This piece closes the upper part of one side and a strip of the top of a linear module, beside a slot through which the carriage is driven. Sizes are from the module's centre plane (y), the bench (z) and mid-length (x).

- It rests on a base wall: top at z = 67, from y = 66.5 to 73.5, with M4 threads at y = 70, x = 0 and ±202.5. The wall's outer face is to be covered down to z = 40.
- It lies between end-plate faces 471 mm apart, flush with their outline: y = 75, z = 75, corner radius 5.
- Carriage ribs reach y = 39; the carriage passes above at z = 76, and its rollers, which reach y = 45.5, at z = 75.65.
- A 90 mm wide steel dust strip lies on it, held by a bought magnet strip, 3 x 1.5 mm, at y = 43.
- Below, a buffer at y = 47, z = 51 swells to 36 mm across.
- A hand may lean on its inner edge: 200 N over 80 mm.
- Indoors, dry chips. 600 a year, two per module.

The section is the same along the whole length, so I extrude it in 6063-T6 and cut it to 470.2 mm, which leaves 0.8 mm between the end plates. Turned end for end, one piece serves both sides.

The top lip is 4 mm thick and ends at y = 40, 1 mm from the ribs. A leaning hand bends it where it thickens, 20 mm from the edge: 200 x 20 / (80 x 4² / 6) = 19 MPa. Its underside, at z = 71, clears the swollen buffer by 2 mm.

A groove 3.2 mm wide and 1.5 mm deep takes the magnet flush, so the strip lies flat. Over the wall the section is 8 mm thick, enough to sink three M4 heads. Their counterbores break out of the rounded corner: a depth of 4.3 mm would keep the heads below z = 75, but leave their outer edges up to 0.9 mm proud of the round. I therefore make them 5.5 mm deep, which sinks the heads below the round and leaves 2.5 mm under them. A 1.4 mm skirt hangs outside the wall down to z = 40 and covers the joint.

CAD program (CadQuery, mm):

```python
"""Side cover."""

import cadquery as cq

LENGTH, WIDTH, HEIGHT = 485, 150, 75
SIDE = WIDTH / 2
DIE_R = 0.4
WALL_Y = 64
WALL_TOP = 67
COVER_START, COVER_R, SKIRT_Z, SKIRT_T = 7, 5, 40, 1.4
COVER_GAP = 0.4
COVER_L = LENGTH - 2 * (COVER_START + COVER_GAP)
OPENING, LIP_T = 40, 4  # half the slot under the strip
COVER_SCREW_Y, COVER_SCREW_PITCH = 70, 202.5
MAGNET_Y, MAGNET_W, MAGNET_T = 43, 3, 1.5
CLEAR = {3: 3.4, 4: 4.5, 5: 5.5, 6: 6.6}  # ISO 273 medium

COVER_SCREW_X = [k * COVER_SCREW_PITCH for k in (-1, 0, 1)]

under, groove = HEIGHT - LIP_T, MAGNET_W / 2 + 0.1
cover_section = [
    (SIDE, SKIRT_Z), (SIDE, HEIGHT), (MAGNET_Y + groove, HEIGHT), (MAGNET_Y + groove, HEIGHT - MAGNET_T), (MAGNET_Y - groove, HEIGHT - MAGNET_T),
    (MAGNET_Y - groove, HEIGHT), (OPENING, HEIGHT), (OPENING, under), (WALL_Y - LIP_T, under), (WALL_Y, WALL_TOP),
    (SIDE - SKIRT_T, WALL_TOP), (SIDE - SKIRT_T, SKIRT_Z),
]

cover = (
    cq.Workplane("YZ")
    .polyline(cover_section).close()
    .extrude(COVER_L / 2, both=True)
    .edges("|X").edges(">Y and >Z").fillet(COVER_R)
    .edges("|X").edges("<Y or <Z").fillet(DIE_R)
)

cover = (
    cover.copyWorkplane(cq.Workplane("XY", origin=(0, 0, HEIGHT)))
    .pushPoints([(x, COVER_SCREW_Y) for x in COVER_SCREW_X])
    .cboreHole(CLEAR[4], 7.5, 5.5)  # deep enough to sink the heads below the round corner
)

result = cover
```
